One end of a pool cleaner's scrubbing roller has to take its drive from a steel stub shaft. The roller is an ABS tube with a 64 mm bore, wrapped in a soft skin 75.4 mm in diameter at the root of its fins; both end flush. Taking that end as datum, the 8 mm shaft reaches 12 mm into the tube. It has a flat, 7 mm across, from there to 3 mm outside. A retaining clip on the shaft begins 4.25 mm outside and needs a face to run up against. A jammed roller puts 0.76 N m through the joint; normal speed is 110 rpm. The roller works under water and must fill and drain quickly. The yearly need is 40,000.

The joint to watch is the flat in plastic. With its pressure rising towards one edge over 15 mm, 0.76 N m gives a peak of 22 MPa. At first the tighter inner 4 mm carries more, so a jam has to be tested. ABS, like the tube, lets the two be cemented.

A 2 mm flange, as wide as the skin's root, covers the ends of tube and skin. Behind it a thin spigot goes 11 mm into the tube. The 12.6 mm hub is tied to the spigot by six ribs, 1.5 mm thick, which keeps the walls even for moulding.

The bore is 0.08 mm under the shaft's size over its last 4 mm, to take up play, and widens towards the mouth so that the core draws and the shaft finds its way. A short boss outside ends 0.15 mm from the clip. Six 8 mm holes in the flange let water in and out.

The part in FreeCAD (millimetres):

```python
"""Drive plug."""

import math
import FreeCAD as App
import Part
from FreeCAD import Vector

UP, DOWN = Vector(0, 0, 1), Vector(0, 0, -1)
DRAFT = 0.7
ROOT = 0.8
SHAFT_D, SHAFT_FLAT = 8, 7
BRUSH_Y = 7
BRUSH_LENGTH = 132
BRUSH_R = 37.7
TUBE_D = 70
TUBE_WALL = 3
PLUG_FLANGE = 2
BRUSH_SHAFT_Y, BRUSH_FLAT, FLOOD_R, FLOOD_D = 125, 15, 25.5, 8
CLIP_Y = 141.2


def post(at, d, height, way=UP, draft=DRAFT):
    """A round boss, peg or hole that narrows from d; a negative draft widens it."""
    end = d / 2 - height * math.tan(math.radians(draft))
    if draft:
        return Part.makeCone(d / 2, end, height, Vector(*at), way)
    return Part.makeCylinder(d / 2, height, Vector(*at), way)


def bore(at, d, depth, way=UP):
    return post(at, d, depth, way, 0)


def block(x, y, z, draft=DRAFT):
    """A rib or pad, which narrows upward from z[0] to z[1]."""
    lean = (z[1] - z[0]) * math.tan(math.radians(draft))
    # a wedge narrows along y, so it is drawn lying down and then stood up
    piece = Part.makeWedge(x[0], z[0], -y[1], -y[1] + lean, x[0] + lean,
                           x[1], z[1], -y[0], -y[0] - lean, x[1] - lean)
    piece.rotate(Vector(0, 0, 0), Vector(1, 0, 0), 90)
    return piece


def roots(piece, base, ribs):
    """The edges along which ribs stand on the skin of a solid or of a room."""
    skin = base.Shells[0]
    found = []
    for edge in piece.Edges:
        middle = Part.Vertex(edge.valueAt((edge.FirstParameter + edge.LastParameter) / 2))
        if skin.distToShape(middle)[0] < 0.01 and any(rib.distToShape(middle)[0] < 0.01 for rib in ribs):
            found.append(edge)
    return found


def across(points, y):
    """A side profile (x, z), extruded between two values of y."""
    corners = [Vector(x, y[0], z) for x, z in points]
    outline = Part.makePolygon(corners + corners[:1])
    return Part.Face(outline).extrude(Vector(0, y[1] - y[0], 0))


def turned(points):
    """A profile (r, z), revolved about z; a third figure rounds that corner."""
    corners = [Vector(p[0], 0, p[1]) for p in points]
    starts, ends, arcs = [], [], []
    for i, corner in enumerate(corners):
        start, end, arc = corner, corner, None
        if len(points[i]) > 2:
            radius = points[i][2]
            back = (corners[i - 1] - corner).normalize()
            ahead = (corners[(i + 1) % len(corners)] - corner).normalize()
            half = back.getAngle(ahead) / 2
            start = corner + back * (radius / math.tan(half))
            end = corner + ahead * (radius / math.tan(half))
            middle = corner + (back + ahead).normalize() * (radius / math.sin(half) - radius)
            arc = Part.Arc(start, middle, end).toShape()
        starts.append(start)
        ends.append(end)
        arcs.append(arc)

    edges = []
    for i, arc in enumerate(arcs):
        if arc:
            edges.append(arc)
        edges.append(Part.LineSegment(ends[i], starts[(i + 1) % len(starts)]).toShape())
    return Part.Face(Part.Wire(edges)).revolve(Vector(0, 0, 0), UP, 360)


def flatted(d, flat, z, draft=0):
    """A shaft with a flat toward +x, or the hole for it; draft widens it from z[0] to z[1]."""
    length, way = abs(z[1] - z[0]), UP if z[1] > z[0] else DOWN
    lean = length * math.tan(math.radians(draft))
    side = across([(-d, z[0]), (flat - d / 2, z[0]), (flat - d / 2 + lean, z[1]), (-d, z[1])], (-d, d))
    return post((0, 0, z[0]), d, length, way, -draft).common(side)


def brush_plug(hub):
    """z runs into the tube from the flange's outer face; the tube's end, the brief's datum, is at z = 2."""
    spigot = TUBE_D / 2 - TUBE_WALL - 0.03
    cup = turned([(0, 0), (BRUSH_R - 0.6, 0), (BRUSH_R, 0.6), (BRUSH_R, PLUG_FLANGE), (spigot, PLUG_FLANGE),
                  (spigot - 0.12, 12.2), (spigot - 0.7, 13), (spigot - 1.8, 13),
                  (spigot - 2, PLUG_FLANGE, 1), (hub / 2, PLUG_FLANGE, 1),
                  (hub / 2 - 0.17, PLUG_FLANGE + 14), (0, PLUG_FLANGE + 14)])
    rib = block((hub / 2 - 1, spigot - 1), (-0.75, 0.75), (PLUG_FLANGE, 9))
    ribs = [rib.rotated(Vector(0, 0, 0), UP, 60 * i) for i in range(6)]
    plug = cup.fuse(ribs).removeSplitter()
    plug = plug.makeFillet(ROOT, roots(plug, cup, ribs))

    holes = []
    for i in range(6):
        angle = math.radians(30 + 60 * i)
        holes.append(bore((FLOOD_R * math.cos(angle), FLOOD_R * math.sin(angle), 0), FLOOD_D, PLUG_FLANGE))
    return plug.cut(holes).removeSplitter()  # the roller floods and drains


depth = BRUSH_Y + BRUSH_LENGTH - BRUSH_SHAFT_Y
plug = brush_plug(12.6).fuse(post((0, 0, 0), 12.4, CLIP_Y - 0.1 - BRUSH_Y - BRUSH_LENGTH, DOWN)).removeSplitter()
plug = plug.cut([
    flatted(SHAFT_D - 0.08, SHAFT_FLAT - 0.08, (depth - 4, depth)),
    flatted(SHAFT_D - 0.08, SHAFT_FLAT - 0.08, (depth - 4, depth - BRUSH_FLAT), 0.6),
    post((0, 0, depth - BRUSH_FLAT), SHAFT_D + 0.3, 3, DOWN, -15),
])

result = plug.removeSplitter()
Part.show(result)
```
